Close the sides of a cable cover at the front of a robot column. The same piece serves left and right, 73 to 75 mm from the middle.

With x forward from the column's axis and z above the floor, the cover's folded front has this outside line: (92, 880), (295, 1,050), (295, 1,242), (118, 1,242), with 4 mm radii at the folds. Your piece joins its edge.

Behind lies the column's flat face at x = 90. From z = 1,046 a flare widens from 93 to 124 mm half width at z = 1,075. Then come round parts: radius 135 from z = 1,096 and 142 from 1,120 to 1,143, narrowing to 113 at 1,198. None of them moves, but the cover must come off past them.

A block on the column offers an M6 thread in each end, at x = 102.5, z = 1,022. No load beyond a knock. 240 a year.

Front and rear edges have different jobs here. The front one must match the folded strip for welding; the rear one only has to clear the arm's foot. A flat plate of 2 mm DC01, laser cut, does both, and it has no bends, so one piece fits either side.

The front follows the strip's outside line, with 4 mm radii at its folds. The rear starts 0.5 mm off the column and steps out to x = 126 between z = 1,066 and 1,155. The widest round part, 142 mm in radius, reaches x = 122 at this distance from the middle, so 4 mm remain. Above, the edge returns to x = 100, where the foot has narrowed, and covers more of the gap.

A 7 mm hole meets the block's M6 thread. It is 0.4 mm larger than usual, since welding shifts the plates a little. This screw holds the cover's upper part steady.

CAD program (CadQuery, mm):

```python
"""Cowl cheek. x runs from the column's axis and z from the floor, but y = 0 is a face of the plate, not the column's middle."""

import cadquery as cq

CLEAR = {2.5: 2.9, 3: 3.4, 4: 4.5, 5: 5.5, 6: 6.6, 8: 9, 10: 11, 12: 13.5}


def pierce(body, point, d, depth):
    """Round holes that the laser cuts or the printer leaves."""
    return body.cut(cq.Workplane("XZ", origin=point).circle(d / 2).extrude(-depth))


COLUMN_W = 180
MOUNT_Z = 1120
SHROUD_Z = MOUNT_Z - 74
SHEET = 2
COWL_FRONT = 295
COWL_TOP = MOUNT_Z + 122
COWL_KNEE = MOUNT_Z - 70
COWL_FOOT = MOUNT_Z - 240
COWL_CLEAR = 126
COWL_BOLT = 6
COWL_BLOCK, COWL_BLOCK_Z = (25, 20), MOUNT_Z - 98  # it holds the cowl's upper end
COLUMN_FACE = COLUMN_W / 2
COWL_LINE = [(COLUMN_FACE + SHEET, COWL_FOOT - 34), (COLUMN_FACE + SHEET, COWL_FOOT), (COWL_FRONT, COWL_KNEE), (COWL_FRONT, COWL_TOP), (COWL_CLEAR - 8, COWL_TOP)]


def cheek_screw(y):
    return COLUMN_FACE + COWL_BLOCK[0] / 2, y, COWL_BLOCK_Z


corners = [(COLUMN_FACE + 0.5, COWL_FOOT - 1), *COWL_LINE[2:4], (COWL_CLEAR - 26, COWL_TOP), (COWL_CLEAR - 26, MOUNT_Z + 85), (COWL_CLEAR, MOUNT_Z + 35), (COWL_CLEAR, SHROUD_Z + 20), (COLUMN_FACE + 0.5, SHROUD_Z - 14)]
rounded = [cq.Vector(corners[k][0], SHEET / 2, corners[k][1]) for k in (1, 2, 4, 5, 6)]

cheek = (
    cq.Workplane("XZ")
    .polyline(corners)
    .close()
    .extrude(-SHEET)
    .edges("|Y")
    .filter(lambda e: any((e.Center() - c).Length < 1e-4 for c in rounded))
    .fillet(2 * SHEET)
)
cheek = pierce(cheek, cheek_screw(0), CLEAR[COWL_BOLT] + 0.4, SHEET)

result = cheek
```
